- Connects a bought wheel to a gearbox shaft on an outdoor robot cart. Distances run outward from the shaft's shoulder.
- Shaft: 12 mm, ending at 29.5 mm, with an M5 thread in its end and a 4 × 4 × 20 key standing 1.5 mm proud.
- Around the shoulder the gearbox leaves a recess 26 mm across.
- Wheel: a 6 mm web whose inner face lies at 24.15 mm, a 24 H9 bore, and four 5.5 mm holes on a 42 mm circle for M5 × 14 screws from outside.
- A 20 mm washer under the shaft's end screw holds the hub on.
- The gearbox's own screws lie behind the hub. It must come off without a puller.
- Torque 10 N m at peak; 140 N wheel load, 420 N over a lip.
- 20 a year.

No puller means no press fit. The bore is 12 H7 and slides on, the key takes the torque, and the end screw draws the hub against the shoulder. The hub is 32.15 mm long, 2.65 mm more than the shaft, so the washer always bears on the hub and not on the shaft's end.

A 24 mm boss fits the 26 mm recess. A 56 mm flange, 8 mm thick, backs the web and gives the M5 screws 8 mm of thread. The 23.9 mm spigot centres the wheel and passes 2 mm beyond its web.

6061 is strong enough at the key. 10 N m at 6 mm radius is 1,670 N, on 1.5 × 16 mm of straight flank, or about 70 MPa.

Boss, flange and bore are turned in one chucking. Spigot, threads and a broached keyway follow, the spigot true to the bore within 0.1 mm. The keyway runs right through, as broaching needs.

CAD program (FreeCAD, mm):

```python
"""Wheel hub. Slides onto the keyed shaft up to its shoulder; flange and spigot for the wheel.

z runs outward along the shaft, whose shoulder lies at z = 33.85.
"""

import math
import FreeCAD as App
import Part
from FreeCAD import Vector

PLATE = 6.35
EDGE = 0.5
BOLT_CIRCLE = 42
SHAFT_D = 12
SHAFT_SHOULDER = 7.5
KEY = 4
KEYWAY_TO = 7.8
MOTOR_MOUNT_DEPTH = 20
GEARBOX_AT = PLATE + MOTOR_MOUNT_DEPTH
HUB_START, HUB_D, FLANGE_D, FLANGE_AT, FLANGE_T = GEARBOX_AT + SHAFT_SHOULDER, 24, 56, 50, 8
SPIGOT_D, SPIGOT_PLAY, HUB_END = 24, 0.1, 66
WEB_AT = FLANGE_AT + FLANGE_T


def half_section(points):
    """Radius and height of the corners of a round piece."""
    corners = [Vector(r, 0, z) for r, z in points]
    return Part.Face(Part.makePolygon(corners + corners[:1]))


def polar(radius, angles):
    return [(radius * math.cos(math.radians(a)), radius * math.sin(math.radians(a))) for a in angles]


BOLTS = polar(BOLT_CIRCLE / 2, (45, 135, 225, 315))

bore, boss, flange, spigot = SHAFT_D / 2, HUB_D / 2, FLANGE_D / 2, (SPIGOT_D - SPIGOT_PLAY) / 2
section = [(bore + EDGE, HUB_START), (boss - EDGE, HUB_START), (boss, HUB_START + EDGE), (boss, FLANGE_AT)]
section += [(flange - EDGE, FLANGE_AT), (flange, FLANGE_AT + EDGE), (flange, WEB_AT - EDGE), (flange - EDGE, WEB_AT), (spigot, WEB_AT), (spigot, HUB_END - EDGE), (spigot - EDGE, HUB_END)]
section += [(bore, HUB_END), (bore, HUB_START + EDGE)]
hub = half_section(section).revolve(Vector(0, 0, 0), Vector(0, 0, 1), 360)
keyway = Part.makeBox(KEYWAY_TO, KEY, HUB_END - HUB_START, Vector(0, -KEY / 2, HUB_START))
holes = [Part.makeCylinder(2.5, FLANGE_T + 2, Vector(x, y, FLANGE_AT - 1)) for x, y in BOLTS]
hub = hub.cut([keyway] + holes)

result = hub
Part.show(result)
```
